Above the window of a laser enclosure, one panel closes the front and turns the corner to the side. Take x from its left edge, y inward from its front face, z from its lower edge.

1. At x = 0 it meets the front panel, which ends in a flange 35 mm deep.
2. The side wall's outer face is at x = 649, and the wall begins at y = 130.
3. The roof lies at z = 356. Its corner is cut off at 45 degrees, 28 x 28 mm.
4. Two door guides, 40 mm square, lie flat against the back, within x = 33 to 620. Each is held by an M5 stud at z = 246, at x = 45.5 and 607.5, with no screw head in front.
5. It must be opaque to laser light.
6. 120 a year.

A single folded sheet covers front, corner and side, so no joint can leak light at the corner. It is 2 mm DC01, 356 mm high, laser cut and bent three times.

The left flange is 35 mm deep, to lie against the front panel's. The front runs flat to about x = 619, where the bend begins, which gives both door guides an even seat. Two bends of 45 degrees follow the roof's cut corner, and the side runs back to y = 130, where it butts against the wall.

The sheet has no holes. The studs are welded to its back, and 2 mm is enough to carry M5 studs for the guides.

It is welded to its neighbours and coated with the enclosure.

CAD program (build123d, mm):

```python
"""Fascia header."""

from build123d import *

SHEET = 2  # covers and panels; every bend has an inside radius of one thickness
BOOTH_W = 1160
BOOTH_Z = (232, 1988)
RIGHT_CHAMFER = 28
RETURN = 35
TRIM_Z = (1601, 1632)
FASCIA_X = 511
FASCIA_D = 130
Z = Vector(0, 0, 1)


def beside(line, distance):
    """The line that runs so far to the left of this one."""
    points = [Vector(p) for p in line]
    lefts = [Z.cross(b - a).normalized() for a, b in zip(points, points[1:])]
    return [p + (m + n) * (distance / (1 + m.dot(n))) for p, m, n in zip(points, lefts[:1] + lefts, lefts + lefts[-1:])]


def folded(line, t=SHEET, radius=None):
    """Section of folded sheet; the metal lies to the left of the line."""
    near, far, radius = [Vector(p) for p in line], beside(line, t), radius or t
    with BuildSketch() as sketch:
        Polygon(*near, *far[::-1], align=None)
        for k in range(1, len(near) - 1):
            left = (near[k] - near[k - 1]).cross(near[k + 1] - near[k]).Z > 0
            for corner, r in ((near[k], radius + t * left), (far[k], radius + t * (not left))):
                fillet(sketch.vertices().sort_by_distance(corner)[0], r)
    return sketch.sketch


def along_z(section, start, end, mode=Mode.ADD):
    extrude(Plane.XY.offset(start) * section, end - start, dir=Z, mode=mode)


CORNER_LINE = [(BOOTH_W - RIGHT_CHAMFER, 0), (BOOTH_W, RIGHT_CHAMFER), (BOOTH_W, FASCIA_D)]
line = [(FASCIA_X, RETURN), (FASCIA_X, 0), *CORNER_LINE]
height = BOOTH_Z[1] - TRIM_Z[1]

with BuildPart() as sheet:
    along_z(folded([(x - line[0][0], y) for x, y in line]), 0, height)

result = sheet.part
```
